Please design the cover for the cables behind the waist roll actuator of our humanoid. Take the actuator's axis and the pelvis's flat rear face as datum. The face is a ring there, 80 mm inside and 96 mm outside, and can be drilled and tapped. The actuator, 80 across, stands 13 out of it. Its plug, 29 above the axis, reaches 23 from the face.

Cores of 4 mm come out of the actuator's centre and must not bend tighter than 12 mm radius. They leave in two bundles, to left and right, each 110 degrees round from the top and 17 to 22 behind the face. Each bundle is two 4 mm cores and a 2 mm pair. The guard carries no load but knocks, indoors, and must come off for service. We need 40 a year.

The cores need a hard cup that clears the plug and lets them turn. At 40 a year I mill it from 6061 in two set-ups and anodise it.

It is 96 mm across, to match the pelvis ring, with 2.5 mm wall and floor. Inside it is 38 deep. That leaves 25 behind the actuator, where a 4 mm core on a 12 mm bend needs about 14, and nearly 15 over the plug.

Two notches, 18 wide and open from the rim to 34 deep, let the bundles out at 110 degrees. Because they are open, the guard lifts off without unthreading anything.

Four M2.5 screws stand on an 88 mm circle, the middle of the ring's 8 mm wall. Their heads sit only 3 mm from the rim, down bores in bosses, so 8 mm screws do. Corners between bosses and wall have 5.5 mm radius, which lets a stout cutter reach the floor.

The model, in CadQuery:

```python
"""Waist guard. Its rim lies on the pelvis's rear face at z = 0, the actuator's axis is z, and x points up."""

import math
import cadquery as cq

CLEARANCE = 2.9
HEAD = 4.5
SCREW_BOSS = 7.5
PELVIS_W = 96


def polar(radius, angle):
    return radius * math.cos(math.radians(angle)), radius * math.sin(math.radians(angle))


def both(*angles):
    return tuple(way * a for a in angles for way in (1, -1))


room, wall = 38, 2.5
pcd = 88
angles = both(45, 157.5)
notches = both(110)  # angles at which cables pass its wall
width, deep = 18, 34  # their width, and how far they reach from the rim
grip = 3  # to the seat of the head

height = room + wall
screws = [polar(pcd / 2, a) for a in angles]


def bossed_room(d, screws, radius):
    """The room within a thin round wall that has a boss for each screw."""
    bosses = cq.Workplane("XY").pushPoints(screws).circle(SCREW_BOSS / 2).extrude(room)
    return cq.Workplane("XY").circle(d / 2).extrude(room).cut(bosses).edges("|Z").fillet(radius)


cup = cq.Workplane("XY").circle(PELVIS_W / 2).extrude(height).faces(">Z").edges().chamfer(wall - 0.5)
cup = cup.cut(bossed_room(PELVIS_W - 2 * wall, screws, 5.5))

notch = cq.Workplane("XY").box(PELVIS_W, width, deep, centered=(False, True, False))
for angle in notches:
    cup = cup.cut(notch.rotate((0, 0, 0), (0, 0, 1), angle))

# Clearance holes, with their counterbores
cup = (
    cup.copyWorkplane(cq.Workplane("XY", origin=(0, 0, height)))
    .pushPoints(screws)
    .cboreHole(CLEARANCE, HEAD + 0.6, height - grip)
)

result = cup
```
